Needed: a holder that swings a 32 mm filter disc in and out of the light under a microscope's condenser.

- Datum: the optical axis, at the flat underside of the iris unit. The holder hangs directly below it.
- Pivot: a fixed boss 5 mm across and 3.5 mm long, 11.5 mm right and 16.5 mm in front of the axis. A 0.5 mm high spring washer, 8 mm outside, a plain washer equally wide below it and a screw hold the part up.
- Stop: a fixed pin, 2 mm across and 3 mm long, 5.7 mm right and 21.3 mm in front. It must stop the holder centred, and again about 170 degrees out.
- Keep 25 mm or less from the axis at the front, where the iris lever moves.
- Moved by one finger from below; the light must pass over 28 mm.
- 4,000 a year.

One finger and a light disc load this part, so a flat ABS moulding is strong enough, and it forms seat, pivot eye and finger peg together.

The pivot boss is 3.5 mm long and the spring washer takes 0.5 mm, which leaves 3 mm for the ring. The filter drops into a 32.4 mm seat, 2 mm deep and open at the top. A 1 mm lip with a 29 mm opening carries it. When the ring is swung in, the iris unit covers the filter. At the outer stop the ring's centre is 40.1 mm from the axis, and the condenser's underside, 50 mm across, still overlaps the seat by 1.1 mm. So the filter goes in tilted, that edge first, and may be 1.9 mm thick at most.

The ring is 42 mm across, so its rim just meets the stop pin when it is centred. An 8.4 mm eye widens the rim round the 5.2 mm pivot hole. About 1.3 mm of wall remains between hole and filter seat.

About 100 degrees round from the pivot, a small round tab carries a 2.4 mm peg, 3 mm long, which the finger finds from below. Outer faces have 1 degree of draft, the peg 2.

The model, in FreeCAD:

```python
"""Filter ring."""

from math import cos, radians, sin, tan

import FreeCAD as App
import Part
from FreeCAD import Vector

FILTER_PIVOT = (11.5, -16.5)
UP = Vector(0, 0, 1)


def polar(r, angle):
    return (r * cos(radians(angle)), r * sin(radians(angle)))


def slope(angle):
    return tan(radians(angle))


def disc(d, z0, z1, at=(0, 0), draft=1, seam=0):
    """A round boss, d across at z0 and narrowing by the draft down to z1, its seam at the given angle."""
    h = z0 - z1
    cone = Part.makeCone(d / 2 - h * slope(draft), d / 2, h, Vector(*at, z1))
    return cone.rotated(Vector(*at, 0), UP, seam)


# the seams lie where the bosses overlap, so the outer faces stay whole
ring = disc(42, 0, -3, seam=205)
pivot = disc(8.4, 0, -3, FILTER_PIVOT, seam=180)
tab = disc(7, 0, -3, polar(21, 205))  # finger tab and its peg
peg = disc(2.4, -3, -6, polar(21, 205), 2)
body = ring.fuse([pivot, tab]).removeSplitter()
body = body.fuse(peg).removeSplitter()

# seat for a 32 mm filter
body = body.cut(Part.makeCylinder(29 / 2, 3, Vector(0, 0, -3)))
body = body.cut(Part.makeCone(32.3 / 2, 32.4 / 2, 2, Vector(0, 0, -2)))

body = body.cut(Part.makeCylinder(5.2 / 2, 3, Vector(*FILTER_PIVOT, -3)))

result = body.removeSplitter()
Part.show(result)
```
